This is the front pole of a solenoid. It leads flux from the housing into the side of a sliding 46 mm armature without touching it. Measure from its front face, where the cover bears.

The housing offers a 91 H7 seat up to a shoulder at 7 mm, then an 88 mm bore. The armature's front end moves from -9 to 21 mm and its rear end from 68 to 98 mm. The rear pole's tip is at 68 mm; leave a clear magnetic gap to it.

The coil, at least 58.4 mm in the bore, starts at 28 mm. Its socket, 13.5 mm wide, reaches 6 mm further forward and starts 32 mm from the axis. In line with the socket, a 3 mm pin at 10 mm reaches in to 41.5 mm from the axis. The cover's 3 mm pin enters 14 mm deep, 34 mm off the axis and 90° from the socket.

We build 600 a year.

Flux and an even air gap govern this piece. It is turned from soft 11SMnPb30, with bore and press land cut in one chucking. The 46.8 mm bore leaves 0.4 mm round the armature.

The thick body is 28 mm long. With the rod in, the armature's end is at 21 mm, so 7 mm still lies inside the body and the thinner hub does not choke the flux. The hub is 58 mm in diameter, fits the coil and ends at 58 mm, 10 mm short of the other pole.

Only the first 7 mm is a press land, at 91.08 mm. The rest is an 87.6 mm pilot that guides the yoke in.

A 14 mm notch takes the coil's socket. From it, a 3.5 mm keyway runs forward and stops 0.5 mm behind the land, which stays a full ring. Its flared mouth catches the pin before the press fit grips. The cover's pin gets a 3.5 mm hole, 16 mm deep.

The notch's corners have 2 mm radii. Draft narrows the socket to 13.2 mm at its front end, and its corners there clear the radii by 0.3 mm. Radii of 3 mm would leave less than 0.01 mm, so a slightly wide socket would hold the coil off the body.

CAD program (FreeCAD, mm):

```python
"""Yoke. Front pole: leads the flux from the housing into the armature's side. Its long pilot finds the key pin first."""

import FreeCAD as App
import Part
from FreeCAD import Vector

EDGE = 0.5  # edge break and small lead-in
LEAD_IN = 1  # lead-in of the large seats
PRESS = 0.08  # interference of cover, yoke and core in the housing
BODY_D = 100
BORE_D = 88
YOKE_SEAT_D = 91
KEYWAY_W = 3.5
KEYWAY_FLOOR = 41  # from the axis
FLARE_W = 7.5  # the keyway's mouth catches a yoke that is 3 degrees off
FLARE_L = 2.5
COVER_PIN_R = 34
COVER_PIN_ROOM = 16  # depth of its hole in the yoke
ARMATURE_D = 46
POLE_BORE = ARMATURE_D + 0.8  # 0.4 of air all round the armature keeps its side pull on the bushes low
HUB_D = 58
YOKE_L = 58
YOKE_LAND_L = 7  # its press land
YOKE_PILOT_D = BORE_D - 0.4
YOKE_BODY_L = 28  # the armature stays in it over the whole stroke, so the hub doesn't choke the flux
NOTCH_W = 14  # takes the bobbin's socket and clocks the coil
NOTCH_L = 7.5
NOTCH_R = 2  # clears the front corners of the coil's socket by 0.3
NOTCH_FLOOR = 31.7  # from the axis


def half_section(*corners):
    """Half the section of a round piece, from corners given as (x, diameter)."""
    points = [Vector(x, d / 2, 0) for x, d in corners]
    return Part.Face(Part.makePolygon(points + points[:1]))


land_d, notch_at = YOKE_SEAT_D + PRESS, YOKE_BODY_L - NOTCH_L
yoke = half_section(
    (LEAD_IN, POLE_BORE), (0, POLE_BORE + 2 * LEAD_IN),
    (0, land_d - 2 * EDGE), (EDGE, land_d),
    (YOKE_LAND_L - EDGE, land_d), (YOKE_LAND_L, land_d - 2 * EDGE),
    (YOKE_LAND_L, YOKE_PILOT_D),
    (YOKE_BODY_L - LEAD_IN, YOKE_PILOT_D), (YOKE_BODY_L, YOKE_PILOT_D - 2 * LEAD_IN),
    (YOKE_BODY_L, HUB_D),
    (YOKE_L - LEAD_IN, HUB_D), (YOKE_L, HUB_D - 2 * LEAD_IN),
    (YOKE_L, POLE_BORE + 2 * EDGE), (YOKE_L - EDGE, POLE_BORE),
).revolve(Vector(0, 0, 0), Vector(1, 0, 0), 360)

# Notch with a flared mouth
notch = Part.makeBox(2 * NOTCH_L, NOTCH_W, BODY_D / 2, Vector(notch_at, -NOTCH_W / 2, NOTCH_FLOOR))
notch = notch.makeFillet(NOTCH_R, [e for e in notch.Edges if e.BoundBox.ZLength > BODY_D / 4])
mouth = Part.Face(Part.makePolygon([
    Vector(YOKE_BODY_L, -NOTCH_W / 2 - LEAD_IN, NOTCH_FLOOR),
    Vector(YOKE_BODY_L, NOTCH_W / 2 + LEAD_IN, NOTCH_FLOOR),
    Vector(YOKE_BODY_L - LEAD_IN, NOTCH_W / 2, NOTCH_FLOOR),
    Vector(YOKE_BODY_L - LEAD_IN, -NOTCH_W / 2, NOTCH_FLOOR),
    Vector(YOKE_BODY_L, -NOTCH_W / 2 - LEAD_IN, NOTCH_FLOOR),
])).extrude(Vector(0, 0, BODY_D / 2))
yoke = yoke.cut(notch).cut(mouth)

# Keyway, from its round end to the flare at the notch
keyway_r = KEYWAY_W / 2
keyway_end = YOKE_LAND_L + EDGE
round_end = Part.Arc(
    Vector(keyway_end + keyway_r, keyway_r, KEYWAY_FLOOR),
    Vector(keyway_end, 0, KEYWAY_FLOOR),
    Vector(keyway_end + keyway_r, -keyway_r, KEYWAY_FLOOR),
).toShape()
sides = Part.makePolygon([
    Vector(keyway_end + keyway_r, -keyway_r, KEYWAY_FLOOR),
    Vector(notch_at - FLARE_L, -keyway_r, KEYWAY_FLOOR),
    Vector(notch_at, -FLARE_W / 2, KEYWAY_FLOOR),
    Vector(notch_at, FLARE_W / 2, KEYWAY_FLOOR),
    Vector(notch_at - FLARE_L, keyway_r, KEYWAY_FLOOR),
    Vector(keyway_end + keyway_r, keyway_r, KEYWAY_FLOOR),
])
keyway = Part.Face(Part.Wire([round_end] + sides.Edges)).extrude(Vector(0, 0, BODY_D / 2))
yoke = yoke.cut(keyway)

# Hole for the cover's pin
pin_at = Vector(0, COVER_PIN_R, 0)
yoke = yoke.cut(Part.makeCylinder(KEYWAY_W / 2, COVER_PIN_ROOM, pin_at, Vector(1, 0, 0)))
yoke = yoke.cut(Part.makeCone(KEYWAY_W / 2 + EDGE, KEYWAY_W / 2, EDGE, pin_at, Vector(1, 0, 0)))

result = yoke.removeSplitter()
Part.show(result)
```
